Datum: the bed's face for heights, the belt loop's centre plane for sideways distances.

- Ties both ends of an open toothed belt to the carriage that it pulls.
- The belt is 15 wide, at heights 7 to 22; its smooth back lies 10.5 from the centre plane. A toothed plate 26 long presses on the other side, with M3 screws at ±9 along the belt, at heights 4.5 and 26.5.
- The carriage's underside is at height 24. Two M4 screws come down through it, at ±7 along and 23 out.
- A window in the carriage, 33.6 long, is open from 0.5 to 17.5 out.
- A guide block's side stands 28 out.
- Peak thrust is 200 N, reversing, at mid-belt.
- 600 pieces a year, indoors.

The upper clamp screws sit at height 26.5, above the carriage's underside, yet the block must also hang from that underside. That gives a stepped block. The rear part stops at 24 and takes the two M4 screws. The front part, 6.5 thick, rises through the window to 30.5 and carries the upper M3 threads.

The front face is flat at 10.5 and backs the belt. The block ends at 27, 1 short of the guide block, and starts 1 above the bed. Its length of 26 matches the toothed plate.

Thrust acts 9.5 below the carriage, so it adds 200 x 9.5 / 14 = 136 N to one M4 screw, which is little. It also acts about 13.5 to the side of the screws and twists the block under the carriage: 200 x 13.5 / 14 = 193 N across each screw, and 217 N together with its 100 N of the thrust. Tightened to 2.5 N m, a screw clamps with about 3 kN and holds some 450 N by friction at 0.15, so the block doesn't slip. Aluminium 6061-T6 is ample. It is milled, cross-drilled in a jig for the threads in its face, and anodised.

The model, in build123d:

```python
"""Belt block."""

from build123d import *

Y = Vector(0, 1, 0)
Z = Vector(0, 0, 1)
CUT = Mode.SUBTRACT


def pm(half, middle=0):
    return (middle - half, middle + half)


def grid(xs, ys, zs):
    """Every point with one of these x, y and z."""
    xs, ys, zs = (v if hasattr(v, "__iter__") else (v,) for v in (xs, ys, zs))
    return [Vector(x, y, z) for x in xs for y in ys for z in zs]


PITCH = {3: 0.5, 4: 0.7, 5: 0.8, 6: 1, 8: 1.25, 10: 1, 12: 1.75}
BLOCK_H = 24
BELT_R = 9.2
BELT_T = 1.3
GRIP_V = 23
GRIP_SCREW_U = pm(7)
GRIP_JAW_U = pm(9)
GRIP_JAW_H = (4.5, 26.5)
GRIP_H = (1, 30.5)


def aim(at, way, x=None):
    return Location(Plane(origin=at, x_dir=x, z_dir=way))


def block(xs, ys, zs, mode=Mode.ADD, r=0, about=Axis.Z):
    """A box between these limits; r rounds its edges along one axis."""
    (x0, x1), (y0, y1), (z0, z1) = sorted(xs), sorted(ys), sorted(zs)
    box = Solid.make_box(x1 - x0, y1 - y0, z1 - z0, Plane((x0, y0, z0)))
    add(box.fillet(r, box.edges().filter_by(about)) if r else box, mode=mode)


def boss(d, points, way, length, mode=Mode.ADD):
    with Locations(*[aim(p, way) for p in points]):
        Cylinder(d / 2, length, align=(Align.CENTER, Align.CENTER, Align.MIN), mode=mode)


def drill(d, points, way, depth):
    boss(d, points, way, depth, CUT)


def tap(m, points, way, depth):
    """Blind threads, drilled three pitches deeper."""
    drill(round(m - PITCH[m], 1), points, way, depth + 3 * PITCH[m])
    drill(m, points, way, depth)


with BuildPart() as grip:
    face, back = BELT_R + BELT_T, GRIP_V + 4
    block(pm(13), (face, back), (GRIP_H[0], BLOCK_H))
    block(pm(13), (face, 17), GRIP_H)
    drill(3, grid(GRIP_JAW_U, face, GRIP_JAW_H), Y, back - face)
    tap(4, grid(GRIP_SCREW_U, GRIP_V, BLOCK_H), -Z, 8)

result = grip.part
```
